Design the shaft that drives both sides of a travelling bridge in step. All positions are along the shaft from its middle.

- A driven belt pulley sits at 0, and one drive pulley at each of -1,140 and +1,140 mm. All have 25.4 mm bores.
- Their hubs have 6 mm cross holes at -23.5, -1,163.5 and +1,163.5 mm.
- Three ball bearing units with 25.4 mm bores stand at -1,085, -90 and +1,085 mm.
- Covers close the space at 1,186 mm either side.

The middle pulley brings in up to 38 N m, and half goes to each end. Each end belt pulls sideways with up to 1,700 N and runs at a pitch radius of 25.5 mm. The shaft turns at 140 rpm and reverses often. The two ends must not wind up by more than 0.3 mm at the belt. Yearly need: 200.

Bearings and pulleys all take 25.4 mm, so a plain bright bar of C45 does the job without turned steps. It is sawn to 2,360 mm, which leaves 6 mm to the cover at each end, and cross-drilled 6 mm in three places for pins through the hubs.

Wind-up is the tighter demand. The longer half carries 19 N m over 1,187 mm between its pins and twists by 0.0069 rad, or 0.18 mm at the belt. A 20 mm shaft would give 0.46 mm. Because the torque enters near the middle, both ends lag almost equally.

The end belts pull 55 mm outside their bearings: 1,700 × 55 = 94 N m, or 58 N/mm² in the full section there. The outer pin holes lie beyond the belts, where this bending has faded out.

The model, in CadQuery:

```python
"""Cross shaft."""

import cadquery as cq

LONG_BELT = 25
SHAFT_D = 25.4
HUB_LENGTH = 16
HUB_PIN = 6
BELT_X = 1140
CROSS_SHAFT_LENGTH = 2360


def pin_offset(belt):
    return belt / 2 + 3 + HUB_LENGTH / 2


end_pin = BELT_X + pin_offset(LONG_BELT)

pins = (
    cq.Workplane("XY")
    .pushPoints([(x, 0) for x in (-end_pin, end_pin, -pin_offset(LONG_BELT))])
    .circle(HUB_PIN / 2)
    .extrude(SHAFT_D, both=True)
)

shaft = (
    cq.Workplane("YZ", origin=(-CROSS_SHAFT_LENGTH / 2, 0, 0))
    .circle(SHAFT_D / 2)
    .extrude(CROSS_SHAFT_LENGTH)
    .cut(pins)
)

result = shaft
```
